A 13 g toy quadcopter needs its underside, which lands on hard floors from 1.5 m. Datum: the floor under the centre, nose +y, z up.

- X-shaped circuit board: z = 9.1 to 10.1, R15 concave edges 10 mm from the centre, R4.6 round the motors.
- Motors: 6.0 mm cans at (±16, ±16), from z = 2.0 to 14, to be held upright. Two 0.4 mm leads climb from under each.
- Cell: 17 x 15 x 6 mm, central, top at 8.0.
- Screws: 1.2 x 4 mm, 2.3 mm heads, upward at (±10.5, ±10.5), tips at 12.5.
- Top cover: a lip outboard of each motor reaches 5.3 mm from its axis, z = 10.1 to 10.7, to be held down. The board reaches 5.0 there.
- Under the board: a switch 6.7 wide and 1.4 high, front at y = -9.75, an LED outboard of each motor.

Mark the front left and rear right legs for clockwise propellers. Tools have no slides; broad walls need 0.9 mm. Quantity: 500,000 a year.

Hard landings and hooks that must flex point to ABS, injection moulded with 0.95 mm walls and parted on the rim.

Each motor stands in a cage of four ribs on a cross-shaped foot. V ribs on a 5.9 mm circle grip the lowest 4 mm of the motor. A ledge at 1.7 mm leaves 0.3 mm under it, so a long motor, its top against the cover, can't hold the cover off the board, yet a hard landing is caught. The leads rise through slots beside the inner rib.

The cell's bay has a 1.0 mm floor and hangs 1 mm clear of the ground, so the feet land first. Four vents open through it.

Screw heads sit in wells, on seats 0.6 mm thick, which puts the tips at 12.5.

The hooks are loops on two posts, rooted 1 mm below the rim to lengthen them. They overlap the lips by 0.2 mm and pass the board by 0.1 mm. Their windows shut off at 3 degrees, so no slides are needed.

Notches clear the switch and LEDs. A 0.8 mm dot marks two soles.

The part in build123d (millimetres):

```python
"""Lower shell."""

import functools
import math
from bisect import bisect_left
from itertools import accumulate
from build123d import *

ROTOR_PITCH = 32
ARM = ROTOR_PITCH / math.sqrt(2)  # centre to a rotor's axis
DIAGONALS = (45, 135, 225, 315)
WAIST = 10  # centre to the middle of a concave edge
EDGE_R = 15
POD_R = 4.6
SCREW_PITCH = 21
SCREW_ARM = SCREW_PITCH / math.sqrt(2)
WALL = 0.95
DRAFT, SHUT_OFF = 1, 3  # degrees: on plastic, and where the mould's steel shuts on steel
BOARD_Z, BOARD_T = 9.1, 1.0
BOARD_TOP = BOARD_Z + BOARD_T
SCREW_CLEAR = 1.5
POD_BLEND = 0.8
CRUSH_D, CRUSH_R, CRUSH_LEAD = 5.9, 0.6, 0.6  # V ribs in each cage grip the lower end of the motor can
LIP_REACH, LIP_H = 5.3, 0.6  # the nose that a clasp catches
TUB_DEPTH, TUB_TAPER = 6, 3
BAY_L, BAY_W = 18.9, 16.9
BAY_Z, BAY_FLOOR, BAY_DRAFT, BAY_CORNER, BAY_ROUND = 1, 1, 2, 1.1, 0.5
VENT_R, VENT_SPOKE, VENT_ROUND = 6.5, 2.6, 0.7
BOWL_MID, BOWL_FOOT, BOWL_TIP = (4.42, 7.7), (3.8, 6.3), (0, 5.4)  # (radius, height)
BOWL_ROUND, BAY_BLEND, RIB_BLEND = 0.7, 0.8, 0.4
CAGE_BORE, CAGE_SPAN, CAGE_RIB, CAGE_ROUND, CAGE_TOP = 6.1, 8.5, 2, 0.7, 8.4  # the bore at the ledge; it widens upward
CAGE_GRIP = 4
FOOT_T, FOOT_ROUND, LEDGE_R = 1.0, 0.4, 2.6
LEDGE_PLAY = 0.3  # under the motor, so that a long one doesn't hold the shells off the board
CLASP_SHIFT, CLASP_BARB, CLASP_PLAY = 0.6, 0.2, 0.2  # a clasp curves round a centre this far outboard of its motor
CLASP_IN = LIP_REACH - CLASP_BARB - CLASP_SHIFT
CLASP_OUT = CLASP_IN + WALL
CLASP_SPREAD, CLASP_POST_W, CLASP_ROUND, CLASP_CORNER = 41.5, 1.05, 0.6, 0.25  # each post stands this many degrees off the arm's line
CLASP_CORBEL, CLASP_KNEE = 1.3, 1
CLASP_ROOT, CLASP_GAP, CLASP_ROOT_ROUND = BOARD_Z - 1, 0.7, 0.32
CLASP_CATCH, CLASP_TOP = BOARD_TOP + LIP_H + CLASP_PLAY, 12.15
CLASP_LEAD_W, CLASP_LEAD_H = CLASP_BARB + 0.15, 0.55
LED_NOTCH_W, LED_NOTCH_H = 2.6, 1.0  # clears an 0603 LED
SWITCH_NOTCH_W, SWITCH_NOTCH_H = 7.1, 1.6
TAB_RELIEF_W, TAB_RELIEF_H, TAB_RELIEF_Y = 8.5, 0.5, -10.05  # inside the rim, over the switch's soldered front tabs
WELL_D, WELL_SEAT, BULKHEAD_T = 2.6, 0.6, 4.2  # the seat leaves two diameters of thread for the boss
LEAD_SLOT_W, LEAD_SLOT_REACH, LEAD_OFFSET = 0.9, 3.55, 1.55  # the leads' way up beside the inner rib; it flares toward the rim to catch them
SENSE_DOT_D = 0.8
SENSE_DOT_H = 0.2
MOTOR_Z = 2
CELL_Z = BAY_Z + BAY_FLOOR
SWITCH_W = 2.6
ROTORS = [("front right", 45, 1, 52), ("front left", 135, -1, -55), ("rear left", 225, 1, 40), ("rear right", 315, -1, -52)]
ON_BASE = (Align.CENTER, Align.CENTER, Align.MIN)


def corners(reach):
    """The four places on the diagonals, each with its x pointing outward."""
    return PolarLocations(reach, 4, start_angle=45)


def polar(radius, degrees):
    return radius * math.cos(math.radians(degrees)), radius * math.sin(math.radians(degrees))


def rise(height, degrees):
    return height * math.tan(math.radians(degrees))


def last_inside(inside, limit):
    """The largest distance up to limit that is still inside."""
    low, high = 0, limit
    for _ in range(30):
        middle = (low + high) / 2
        low, high = (middle, high) if inside(middle) else (low, middle)
    return low


@functools.cache
def body(height, taper, wall=0, levels=24, steps=7):
    """The X-shaped swell of a shell, lofted through level outlines from its rim at z = 0 to its crown; with a wall, the room inside.
    A negative height hangs down. The lower the taper, the sooner the arms thin out toward the pods."""
    centres = [polar(WAIST + EDGE_R, a) for a in DIAGONALS]

    def inset(along, across):
        """How far a point of an arm lies inside the four concave edges, blended where they meet. The arm ends inside its pod."""
        gaps = [math.dist((along, across), c) - EDGE_R - wall for c in centres]
        if min(gaps) <= 0:
            return -1
        return sum(g**-2 for g in gaps) ** -0.5 * (1 - (math.hypot(along, across) / (ARM + 1)) ** taper) - max(along - ARM + POD_R - 1, 0) ** 2 / 12

    def reach(depth):
        return last_inside(lambda u: inset(u, 0) > depth, ARM + 1)

    def level(z, depth):
        waist = last_inside(lambda u: inset(u, u) > depth, WAIST)
        stations = [waist + (reach(depth) - waist) * math.sin(math.pi / 2 * k / steps) for k in range(1, steps)]
        flank = [(s, last_inside(lambda u: inset(s, u) > depth, s)) for s in stations]
        arm = [(waist, -waist), *((s, -t) for s, t in flank), (reach(depth), 0), *flank[::-1]]
        points = [Vector(s, t, z).rotate(Axis.Z, a) for a in DIAGONALS for s, t in arm]
        return Face(Wire([Edge.make_spline(points, periodic=True, parameters=list(range(len(points) + 1)))]))

    rows = [(f * (height - math.copysign(1.05 * wall, height)), (inset(0, 0) - 0.03) * (0.1 + 0.9 * f) ** 3) for f in (k / 600 for k in range(601))]
    ridge = [(reach(depth), 3 * z) for z, depth in rows]
    run = [0, *accumulate(math.dist(a, b) for a, b in zip(ridge, ridge[1:]))]
    with BuildPart() as swell:
        loft([level(*rows[bisect_left(run, run[-1] * k / levels - 1e-9)]) for k in range(levels + 1)])
    return swell.part


def seam(part, older, rim):
    """The edges in which the last feature meets what was there, apart from those in the rim's plane."""
    return [e for e in new_edges(*older, combined=part) if abs(e.center().Z - rim) > 0.05]


def crush_rib(seat, length, wall):
    """A V rib on +x that grips a motor from the height of its seat over that length, and then leads out to a wall of that radius."""
    end = seat + length
    with BuildPart() as rib:
        for crest, z in ((CRUSH_D / 2, seat), (CRUSH_D / 2 + rise(abs(length), DRAFT / 4), end), (wall + 0.05, end + math.copysign(CRUSH_LEAD, length))):
            with BuildSketch(Plane.XY.offset(z)):
                with Locations((crest + CRUSH_R, 0)):
                    RegularPolygon(CRUSH_R, 3, rotation=180)
        loft(ruled=True)
    return rib.part


def clasp_wedge(flank, radius):
    """The wedge between two like flanks, rounded at the top. A flank's corners are (offset outward from a post's centre line, height), from below."""
    far = 4 * CLASP_OUT
    with BuildPart() as wedge:
        with BuildSketch(Plane.YZ.rotated((0, 0, CLASP_SPREAD))) as section:
            Polygon((-far, flank[0][1]), *flank, (-far, flank[-1][1]), align=None)
            fillet(section.vertices().sort_by_distance((*flank[-1], 0))[0], radius)
        extrude(amount=far / 2, both=True)
        mirror(about=Plane.XZ, mode=Mode.INTERSECT)
    return wedge.part


def clasp_opening():
    """What lies between a clasp's posts and under its bar."""
    return clasp_wedge([(rise(BOARD_Z - z, SHUT_OFF) - CLASP_POST_W / 2, z) for z in (BOWL_FOOT[1], CLASP_CATCH)], CLASP_CORNER)


def clasp_envelope():
    """What lies between the outer flanks of a clasp's posts; it is widest at the rim."""
    return clasp_wedge([(CLASP_POST_W / 2 - rise(abs(BOARD_Z - z), SHUT_OFF), z) for z in (BOWL_FOOT[1], BOARD_Z, CLASP_TOP)], CLASP_ROUND)


def clasp_gap():
    """The section of the slot between a post and the bowl, with its round root, and of the room behind the bar, with its lead-in."""
    foot = CLASP_IN - rise(CLASP_TOP - CLASP_LEAD_H - CLASP_ROOT, DRAFT / 2)
    back = foot - CLASP_GAP
    with BuildSketch() as gap:
        Polygon((back, CLASP_ROOT), (foot, CLASP_ROOT), (CLASP_IN, CLASP_TOP - CLASP_LEAD_H), (CLASP_IN + CLASP_LEAD_W, CLASP_TOP), (back - rise(CLASP_TOP - CLASP_ROOT, SHUT_OFF), CLASP_TOP), align=None)
        fillet(gap.vertices().group_by(Axis.Y)[0], CLASP_ROOT_ROUND)
    return gap.sketch


def clasp_sweep(section):
    """A section swept round a clasp's centre, as far as the posts' outer flanks, less the opening."""
    with BuildPart() as swept:
        with BuildSketch(Plane.XZ.rotated((0, 0, -90))):
            add(section)
        revolve(axis=Axis.Z, revolution_arc=180)
        add(clasp_envelope(), mode=Mode.INTERSECT)
        add(clasp_opening(), mode=Mode.SUBTRACT)
    return swept.part


def clasp():
    """A loop on two posts, which stand on corbels of the bowl; its bar has a lead-in and snaps over the canopy's lip."""
    inner, middle, belly = CAGE_BORE / 2, CLASP_IN - CLASP_GAP / 2, CLASP_OUT + rise(CLASP_TOP - BOARD_Z, DRAFT / 2)
    knee = (belly - rise(BOARD_Z - CLASP_ROOT, SHUT_OFF), CLASP_ROOT - 0.2)
    with BuildSketch() as section:
        Polygon((inner, CLASP_ROOT - CLASP_CORBEL), (inner + 0.4, CLASP_ROOT - CLASP_CORBEL), knee, (belly, BOARD_Z), (CLASP_OUT, CLASP_TOP), (middle, CLASP_TOP), (middle, CLASP_ROOT + CLASP_ROOT_ROUND),
                (inner, CLASP_ROOT + CLASP_ROOT_ROUND), align=None)
        fillet(section.vertices().sort_by_distance((*knee, 0))[0], CLASP_KNEE)
        add(clasp_gap(), mode=Mode.SUBTRACT)
    return clasp_sweep(section.sketch)


def bowl():
    with BuildPart() as part:
        with BuildSketch(Plane.XZ) as profile:
            with BuildLine():
                ThreePointArc((POD_R, BOARD_Z), BOWL_MID, BOWL_FOOT)
                Polyline(BOWL_FOOT, BOWL_TIP, (0, BOARD_Z), (POD_R, BOARD_Z))
            make_face()
            fillet(profile.vertices().sort_by_distance((*BOWL_FOOT, 0))[0], BOWL_ROUND)
        revolve(axis=Axis.Z)
    return part.part


def cage():
    """Four ribs and their cross-shaped foot, before the motor's bore is cut."""
    with BuildPart() as part:
        with BuildSketch(Plane.XY.offset(CAGE_TOP)) as cross:
            Rectangle(CAGE_SPAN, CAGE_RIB)
            Rectangle(CAGE_RIB, CAGE_SPAN)
            fillet(cross.vertices(), CAGE_ROUND)
        extrude(amount=-CAGE_TOP, taper=DRAFT)
        fillet(part.edges().group_by(Axis.Z)[0], FOOT_ROUND)
    return part.part


def cell_bay():
    with BuildPart() as bay:
        with BuildSketch(Plane.XY.offset(BAY_Z)):
            RectangleRounded(BAY_L, BAY_W, BAY_CORNER)
        extrude(amount=BOARD_Z - 1 - BAY_Z, taper=-BAY_DRAFT)
        fillet(bay.edges().group_by(Axis.Z)[0], BAY_ROUND)
    return bay.part


@functools.cache
def lower_skin():
    """The lower shell's outside as one solid: tub, cell bay, bowls, cages and clasps, with the vents and screw wells that open downward."""
    with BuildPart() as skin:
        with Locations((0, 0, BOARD_Z)):
            add(body(-TUB_DEPTH, TUB_TAPER))
        for feature, places, blend in ((cell_bay(), Locations((0, 0)), BAY_BLEND), (bowl(), corners(ARM), POD_BLEND), (cage(), corners(ARM), RIB_BLEND)):
            before = skin.part
            with places:
                added = add(feature)
            fillet(seam(skin.part, (before, added), BOARD_Z), blend)
        with corners(ARM + CLASP_SHIFT):
            add(clasp())
        with BuildSketch(Plane.XY.offset(BAY_Z)) as vents:
            Circle(VENT_R)
            for turn in (45, -45):
                Rectangle(3 * VENT_R, VENT_SPOKE, rotation=turn, mode=Mode.SUBTRACT)
            fillet(vents.vertices(), VENT_ROUND)
        extrude(amount=2 * WALL, mode=Mode.SUBTRACT)
        with corners(SCREW_ARM):
            Cone(WELL_D / 2 + rise(BOARD_Z - WELL_SEAT, DRAFT), WELL_D / 2, BOARD_Z - WELL_SEAT, align=ON_BASE, mode=Mode.SUBTRACT)
            Cylinder(SCREW_CLEAR / 2, BOARD_Z, align=ON_BASE, mode=Mode.SUBTRACT)
        with Locations(*[polar(ARM, a) for _, a, sense, _ in ROTORS if sense < 0]):
            Cone(SENSE_DOT_D / 2, SENSE_DOT_D / 3, SENSE_DOT_H, align=ON_BASE, mode=Mode.SUBTRACT)
    return skin.part


def leg_room():
    """The motor's bore with its ledge, ribs and funnel, two slots for the leads, the notch for the LED, and the slots that free the clasp's posts."""
    bore, ledge = CAGE_BORE / 2, MOTOR_Z - LEDGE_PLAY
    throat = (bore + rise(BOWL_FOOT[1] - ledge, SHUT_OFF), BOWL_FOOT[1])
    funnel = (throat[0] + rise(CLASP_ROOT - throat[1], DRAFT), CLASP_ROOT - 0.2)
    rib, gaps = crush_rib(ledge, LEDGE_PLAY + CAGE_GRIP, throat[0]), clasp_sweep(clasp_gap())
    with BuildPart() as room:
        with BuildSketch(Plane.XZ):
            Polygon((0, FOOT_T), (LEDGE_R, FOOT_T), (LEDGE_R + rise(ledge - FOOT_T, 2 * SHUT_OFF), ledge), (bore, ledge), throat, funnel, (POD_R - WALL, BOARD_Z + 0.5), (0, BOARD_Z + 0.5), align=None)
        revolve(axis=Axis.Z)
        with PolarLocations(0, 4):
            add(rib, mode=Mode.SUBTRACT)
        with BuildSketch(Plane.XY.offset(BOWL_FOOT[1] - 0.7)):
            with GridLocations(0, 2 * LEAD_OFFSET, 1, 2):
                RectangleRounded(LEAD_SLOT_REACH, LEAD_SLOT_W, 0.4, align=(Align.MAX, Align.CENTER))
        extrude(amount=BOARD_Z - BOWL_FOOT[1] + 0.9, taper=-SHUT_OFF)
        with BuildSketch(Plane.XY.offset(BOARD_Z - LED_NOTCH_H)):
            Rectangle(POD_R, LED_NOTCH_W, align=(Align.MIN, Align.CENTER))
        extrude(amount=LED_NOTCH_H + 0.4, taper=-SHUT_OFF)
        with Locations((CLASP_SHIFT, 0)):
            add(gaps)
    return room.part


@functools.cache
def lower_room():
    spread = 2 * (rise(BAY_FLOOR, BAY_DRAFT) - WALL)
    with BuildPart() as bulkhead:
        with BuildSketch(Plane.XY.offset(BOARD_Z)):
            Rectangle(BULKHEAD_T, 2 * POD_R)
        extrude(amount=CELL_Z - BOARD_Z, taper=-DRAFT)
    with BuildPart() as bay:
        with BuildSketch(Plane.XY.offset(CELL_Z)):
            RectangleRounded(BAY_L + spread, BAY_W + spread, BAY_CORNER / 2)
        extrude(amount=BOARD_Z + 0.5 - CELL_Z, taper=-BAY_DRAFT)
        fillet(bay.edges().group_by(Axis.Z)[0], BAY_ROUND / 2)
    with BuildPart() as room:
        with Locations((0, 0, BOARD_Z)):
            add(body(-TUB_DEPTH, TUB_TAPER, WALL))
        with corners(SCREW_ARM):
            add(bulkhead.part, mode=Mode.SUBTRACT)
        add(bay.part)
        with corners(ARM):
            add(leg_room())
        for width, height, front in ((SWITCH_NOTCH_W, SWITCH_NOTCH_H, -WAIST - 1), (TAB_RELIEF_W, TAB_RELIEF_H, TAB_RELIEF_Y)):
            with BuildSketch(Plane.XY.offset(BOARD_Z - height)):
                with Locations((0, front)):
                    Rectangle(width, SWITCH_W + 1, align=(Align.CENTER, Align.MIN))
            extrude(amount=height + 0.4, taper=-SHUT_OFF)
    return room.part


with BuildPart() as shell:
    add(lower_skin())
    add(lower_room(), mode=Mode.SUBTRACT)

result = shell.part
```
